- Closes a long edge of a sandwich deck, 600 x 400 mm, and joins its two skins.
- Skins: 430 stainless steel, 39 mm apart, glued to the rail's top and bottom. Their corners are rounded 10 mm, and the rail's outside must follow them.
- Core: steel honeycomb, whose edge lies 12.5 mm inside the deck's edge.
- At both ends the short edges' rails butt against the rail's back, 12 mm in from the deck's front.
- Load: two people may lift the 50 kg machine by its long edges, 250 N on each, perhaps on 20 mm of length.
- Seen by the customer; handled; indoors.
- Yearly need: 60.

The skins are steel, so the rail is steel as well. Over 600 mm and 10 K, S235 grows about 0.01 mm more than 430 does; aluminium would grow about 0.08 mm more and work the glue joint.

The rail is 600 long, 39 high and 12 thick, which leaves 0.5 mm to the core. Its two outer corners carry the skins' 10 mm radius.

The front has a long recess, 500 x 21 and 9 deep, which takes off 0.74 kg. The wall behind it is 3 mm. At worst 250 N lifts on 20 mm of length at the deck's very edge, 10.5 off the wall's middle: 250 x 10.5 / (20 x 3² / 6) = 88 MPa, against 235. The glue faces keep their full 12 mm width, because the recess stays 9.5 from the rail's bottom and 8.5 from its top.

It is milled from a block. The recess has 3.2 mm corners for a 6 mm cutter, and the rail is painted against rust.

CAD program (OpenSCAD, mm):

```openscad
// Front rail.

$fn = 96;

BOARD_W = 600;
BOARD_T = 50;
BOARD_R = 10;
TOP_SKIN = 6;
BOTTOM_SKIN = 5;
RAIL_T = 12;
CORE_T = BOARD_T - TOP_SKIN - BOTTOM_SKIN;
RECESS_W = 500;
RECESS_H = 21;
RECESS_DEPTH = 9;
RECESS_R = 3.2;

eps = 0.01;
middle = BOARD_T / 2 - BOTTOM_SKIN;

// The rail from above, its two front corners rounded.
module rail_outline() {
    intersection() {
        translate([-BOARD_W / 2, 0])
            square([BOARD_W, RAIL_T]);
        offset(r = BOARD_R)
            translate([-BOARD_W / 2 + BOARD_R, BOARD_R])
                square([BOARD_W - 2 * BOARD_R, RAIL_T]);
    }
}

module rounded_rectangle(size, radius) {
    offset(r = radius)
        square([size[0] - 2 * radius, size[1] - 2 * radius], center = true);
}

difference() {
    linear_extrude(height = CORE_T)
        rail_outline();

    // round corners
    translate([0, RECESS_DEPTH, middle])
        rotate([90, 0, 0])
            linear_extrude(height = RECESS_DEPTH + eps)
                rounded_rectangle([RECESS_W, RECESS_H], RECESS_R);
}
```
